The camera of a 60 m underwater vehicle looks out through the front end of a PVC tube, and this part closes that end and carries the window, a flat disc 100 mm in diameter and 12 mm thick. The tube is 125 mm outside; from its end face its bore is 112.4 mm for 9 mm and narrows to 111 mm at 14 mm, three M4 screws, whose tips act as pins, come in radially 6.5 mm from that face at 90°, 210° and 330°, and a 3 mm pin on a 59.3 mm radius at 60° sets the angle. A ring over the window brings six M4 screws on a 113 mm circle, from 30° on; the lens ends 2 mm inside the tube's end face and sees 120°, the sea presses with 0.6 MPa, inner pressure can push outward with 290 N, and two are needed a year.

PVC shrinks and swells with the tube and is easily turned. A 110.9 mm spigot, 28 mm long, carries two O-rings of 3 mm section in 106.2 mm grooves. In the 111 mm bore they are squeezed by 20%. Both grooves lie beyond 14 mm, past the ramp that presses the rings in.

Three pockets, 4.5 mm wide and 3.5 mm deep, take the screws' tips, about 97 N each at most. The key pin is bonded 8 mm deep in the flange.

The 14 mm flange is recessed 12 mm, so the window lies flush. Its port is 76 mm. The 120° view is 55 mm wide at the window's outer face, so the port doesn't cut into it. The ledge has a groove 2.4 mm deep for a third O-ring, and the land inside it carries at most 3.65 kN / 1,005 mm² = 3.6 MPa at depth.

Six M4 threads, 9.6 mm deep, hold the ring. Inside, a 92 mm bore makes room behind the port.

CAD program (OpenSCAD, mm):

```openscad
// Front cap.

$fn = 96;
TURNED_FN = 360;  // for the large turned diameters
eps = 0.01;

EDGE = 0.5;  // lead-in chamfers
HULL_D = 125;
SPIGOT_D = 110.9;
SPIGOT_L = 28;
GROOVE_D = 106.2;  // for O-rings 105 x 3, stretched on by about 1%
GROOVE_W = 4;
GROOVE_Z = [-18.5, -25];
LOCK_Z = -6.5;
LOCK_TURNS = [90, 210, 330];
LOCK_HOLE = 4.5;
LOCK_DEPTH = 3.5;
RIM_R = 59.3;  // the middle of the tube's end face
KEY_PIN_SEAT = 8;
KEY_PIN_TURN = 60;
KEY_PIN_BOND = 3.05;
FRONT_T = 14;
FRONT_BORE = 92;
PORT_D = 76;
PORT_Z = -12;
GLASS_T = 12;
GLASS_SEAT = 100.4;
GLASS_GROOVE_D = 88;  // for an O-ring 85 x 3
GLASS_GROOVE_H = 2.4;
BEZEL_PCD = 113;
BEZEL_SCREWS = 6;
BEZEL_THREAD = 9.6;

GLASS_Z = FRONT_T - GLASS_T;

// The outlines below are lists of (diameter, z).
function pipe_outside(d, length, edge = EDGE) =
    [[d - 2 * edge, 0], [d, edge], [d, length - edge], [d - 2 * edge, length]];

SPIGOT = [[SPIGOT_D - 1.5, -SPIGOT_L], [SPIGOT_D, 1.5 - SPIGOT_L], [SPIGOT_D, 0]];
FRONT_RECESS = [
    [GLASS_SEAT + 2 * EDGE, FRONT_T],
    [GLASS_SEAT, FRONT_T - EDGE],
    [GLASS_SEAT, GLASS_Z],
    [PORT_D, GLASS_Z],
    [PORT_D, PORT_Z]
];
FRONT_ROOM = [[FRONT_BORE, PORT_Z], [FRONT_BORE, -SPIGOT_L]];

// The sketch that a turned piece is revolved from; points are (diameter, z).
module half_section(points) {
    polygon([for (p = points) [p[0] / 2, p[1]]]);
}

// The turned body, with two seal grooves on the spigot and one under the glass.
module turned_body() {
    rotate_extrude($fn = TURNED_FN)
        difference() {
            half_section(concat(SPIGOT, pipe_outside(HULL_D, FRONT_T), FRONT_RECESS, FRONT_ROOM));

            for (z = GROOVE_Z)
                translate([GROOVE_D / 2, z])
                    square([(HULL_D - GROOVE_D) / 2, GROOVE_W]);

            translate([(GLASS_GROOVE_D - GROOVE_W) / 2, GLASS_Z - GLASS_GROOVE_H])
                square([GROOVE_W, GLASS_GROOVE_H + eps]);
        }
}

// Where the three lock screws of a cap stand.
module lock_pockets() {
    for (turn = LOCK_TURNS)
        rotate([0, 0, turn])
            translate([SPIGOT_D / 2 - LOCK_DEPTH, 0, LOCK_Z])
                rotate([0, 90, 0])
                    cylinder(d = LOCK_HOLE, h = LOCK_DEPTH + eps);
}

module key_pin_seat() {
    rotate([0, 0, KEY_PIN_TURN])
        translate([RIM_R, 0, -eps])
            cylinder(d = KEY_PIN_BOND, h = KEY_PIN_SEAT + eps);
}

module bezel_holes() {
    for (k = [0 : BEZEL_SCREWS - 1])
        rotate([0, 0, (k + 0.5) * 360 / BEZEL_SCREWS])
            translate([BEZEL_PCD / 2, 0, FRONT_T - BEZEL_THREAD])
                cylinder(d = 4, h = BEZEL_THREAD + eps);
}

difference() {
    turned_body();
    lock_pockets();
    key_pin_seat();
    bezel_holes();
}
```
